- This part ties a vehicle's single lifting hoop to a pad on its hull.
- Datum: the centre of the pad's flat top, x along the hull.
- Pad: 220 x 130 mm, aluminium, with eight blind M8 threads, 14 mm deep, at x = ±31 and ±92, y = ±50 mm.
- Hoop: 28 mm round stainless bar, with two upright legs at x = ±46, y = 0. The legs end 2 mm above the pad.
- Load: 30 kN straight up at the proof pull, shared by the legs.
- Environment: sea water and a wet deck.
- Quantity: 6 a year.

The hoop is stainless and has to be welded on, so the foot is stainless 316 too, laser-cut from 12.7 mm plate with no further machining. It covers the pad, 220 x 130 mm with 10 mm corners.

Thickness comes from bending. Each leg pulls 15 kN midway between bolt rows 100 mm apart, which is 375 N m as a simple beam. Through the leg's hole about 82 mm of width is left, so the stress is about 170 MPa against a yield near 205. A 10 mm plate would reach 275 MPa and bend.

The leg holes are 28.4 mm, an easy fit on the bar. The legs stop short of the underside, which leaves 2 mm for a weld that stays off the pad. The eight bolt holes are 10 mm, so welding distortion does not stop the M8 bolts. The inner four stand nearer the legs and take most of the pull, about 15 x 46 / 61 / 2 = 5.7 kN each.

The model, in CadQuery:

```python
"""Hoop foot."""

import cadquery as cq

FOOT = (220, 130, 12.7)
FOOT_BOLT_X = [-92, -31, 31, 92]
FOOT_BOLT_Y = 50
HOOP_D = 28
HOOP_R = 46
CLEARANCE = {3: 3.4, 4: 4.5, 5: 5.5, 6: 6.6, 8: 9, 10: 11}


def foot_bolts():
    return [(x, side * FOOT_BOLT_Y) for x in FOOT_BOLT_X for side in (-1, 1)]


def make_cleat_foot():
    return (
        cq.Workplane("XY")
        .box(*FOOT, centered=(True, True, False))
        .edges("|Z")
        .fillet(10)
        .faces(">Z")
        .workplane(origin=(0, 0, 0))
        .pushPoints(foot_bolts())
        .hole(CLEARANCE[10] - 1)
    )


result = (
    make_cleat_foot()
    .faces(">Z")
    .workplane(origin=(0, 0, 0))
    .pushPoints([(-HOOP_R, 0), (HOOP_R, 0)])
    .hole(HOOP_D + 0.4)
)
```
